The eye of a small linear drive rocks on a steel pin in an animatronic neck. The eye's bore is larger than the pin, and bare contact would rattle. Two identical liners per eye, one from each side, are to fill the gap and centre the eye in its bracket.

- Eye: 8 mm wide, bore 4.2 mm, outer radius 4.5 mm, glass-filled plastic.
- Pin: 2.96 mm diameter.
- Bracket cheeks: 11.58 mm apart inside.
- Load: 50 N across the pin, shared by two liners.
- Motion: about 12° in all, slow, with no lubrication in service.
- The liners must stay in the eye when the pin is pulled.
- 400 a year.

PTFE runs dry on steel, and the load is small enough for it. Two liners 3.8 mm long in the eye give 50 / (2.96 × 7.6) = 2.2 MPa. The slow rocking makes little heat.

The body is 4.26 mm in diameter, 0.06 mm over the bore, so it presses in by hand and stays when the pin comes out. Two lengths of 3.8 mm leave 0.4 mm between them in the 8 mm eye, so both flanges seat. The bore is 3.1 mm, which leaves room for the wall to close in slightly when pressed.

Each flange is 7.5 mm across, inside the eye's outline, and 1.6 mm thick. Two of them bring the eye to 11.2 mm and leave 0.38 mm between the cheeks, enough to turn freely. The part is drilled, turned and parted from rod in one chucking; 400 a year would not pay for a mould.

The part in CadQuery (millimetres):

```python
"""Eye bush. z = 0 bears on the eye's side."""

import cadquery as cq

EDGE = 0.3  # broken edges and small lead-ins
PIN_D = 3
BUSH_FLANGE_D, BUSH_FLANGE_T, BUSH_L, BUSH_PRESS, BUSH_PLAY = 7.5, 1.6, 3.8, 0.06, 0.1  # flanged bushes, pressed into the eye from both sides
EYE_BORE = 4.2

flange = cq.Workplane("XY").circle(BUSH_FLANGE_D / 2).extrude(BUSH_FLANGE_T)

bush = (
    cq.Workplane("XY")
    .circle((EYE_BORE + BUSH_PRESS) / 2)
    .extrude(-BUSH_L)
    .faces("<Z")
    .edges()
    .chamfer(EDGE)
    .union(flange)
    .faces(">Z")
    .workplane()
    .hole(PIN_D + BUSH_PLAY)
)

result = bush
```
